- Finger latch that holds a tape feeder's hinged guide shut. The guide must snap in when pressed down. 3,000 a year.
- Datum: the latch's pivot, a shoulder 4.95 mm across and 1.4 long under a screw head. "Ahead" is the way the latch opens.
- Guide: a ledge of 0.6 sheet, upper face 11 above the pivot, front end 2 ahead of it. It comes down almost vertically and lies 0.3 to 0.9 from the pivot's seat.
- Load: a spring under the tape lifts the guide, about 1.5 N at the ledge. The latch must not creep open.
- Latch spring: 0.9 wire, hooks in 4.5 ahead and 5 above, and turns the latch toward the guide.
- Two fixed stops, 3 across, limit the swing: one 8.2 ahead and 3.8 below, the other 1.0 ahead and 9.0 below.
- Worked by one finger from above, with other feeders alongside. Indoors, ungreased.

Everything the latch does happens in one plane, so it is a flat piece of 1.2 mm stainless 304, laser-cut, with the pivot reamed to 5. It has 0.2 of side play under the screw head and always covers the full 0.6 of the ledge.

A single slope runs from the finger knob, 19 above the pivot, down to the nose. The descending ledge rides on it and pushes the latch forward until the nose springs over.

The nose's underside slopes at 15 degrees. Measured against the nose's own arc that is only about 6 degrees with the ledge as drawn, so friction above 0.11 holds the latch however hard the guide lifts. If the ledge lies 0.12 lower, the latch stands 5 degrees further in and bears on the steeper flank ahead of the wedge: the angle is then about 13.5 degrees and the friction needed 0.24. Dry steel on steel gives more; an oiled nose may not, so it must stay ungreased. The wedge also takes up play, which a square hook would leave.

The rounded nose reaches about 2.25 past the ledge's end. A tail with a 1.5 end radius swings between the stops, allowing 14 degrees of opening, enough to free the ledge, and 5 degrees inward for the wedge to follow up. A 1.5 hole takes the spring.

The part in build123d (millimetres):

```python
"""Guide latch."""

from math import acos, atan2, degrees, radians, tan
from build123d import *

LATCH_T = 1.2
JOURNAL_D = 5
LATCH = Vector(318, 50)
LATCH_TIP = Vector(323.5, 69)
LATCH_TAIL = Vector(323.5, 43.5)
LATCH_EYE = Vector(322.5, 55)


def heading(v):
    return degrees(atan2(v.Y, v.X))


def outline(*corners):
    """A polygon; each corner is (x, y) or (x, y, radius)."""
    points, arcs, ends = [Vector(c[:2]) for c in corners], [], []
    for k, (p, corner) in enumerate(zip(points, corners)):
        back, on = (points[k - 1] - p).normalized(), (points[(k + 1) % len(points)] - p).normalized()
        run = corner[2] / tan(radians(back.get_angle(on)) / 2) if len(corner) == 3 else 0
        ends += [p + back * run, p + on * run]
        if run:
            arcs.append(Edge.make_tangent_arc(ends[-2], -back, ends[-1]))
    face = Face(Wire(arcs + [Edge.make_line(a, b) for a, b in zip(ends[1::2], ends[2::2] + ends[:1])]))
    return face if face.normal_at().Z > 0 else -face


def arm(a, ra, b, rb):
    """Two round ends and the tangents between them."""
    way, side = heading(b - a), degrees(acos((ra - rb) / (b - a).length))
    with BuildSketch() as s:
        with BuildLine():
            first = CenterArc(a, ra, way + side, 360 - 2 * side)
            second = CenterArc(b, rb, way - side, 2 * side)
            Line(first @ 1, second @ 0)
            Line(second @ 1, first @ 0)
        make_face()
    return s.sketch


def disc(p, d):
    return Face(Wire.make_circle(d / 2, Plane((p.X, p.Y, 0))))


def holes(d, *places):
    with Locations(*places):
        Hole(d / 2)


with BuildPart() as latch:
    with BuildSketch():
        Circle(4.5)
        add(outline((2, -3), (7, 3, 3), (6.5, 12, 8), (7.3, 19), (4, 19.6), (-0.4, 11.6, 0.3), (2.5, 10.8, 3), (4.1, 9.9, 0.3),
                    (3.3, 6.6, 1), (-1, 3)))  # one slope from the knob down to the nose, and under it a self-locking wedge
        add(disc(LATCH_TIP - LATCH, 4))
        add(arm(Vector(), 2, LATCH_TAIL - LATCH, 1.5))  # swings between two stops on the body
    extrude(amount=LATCH_T)
    holes(JOURNAL_D, (0, 0))
    holes(1.5, LATCH_EYE - LATCH)

result = latch.part
```
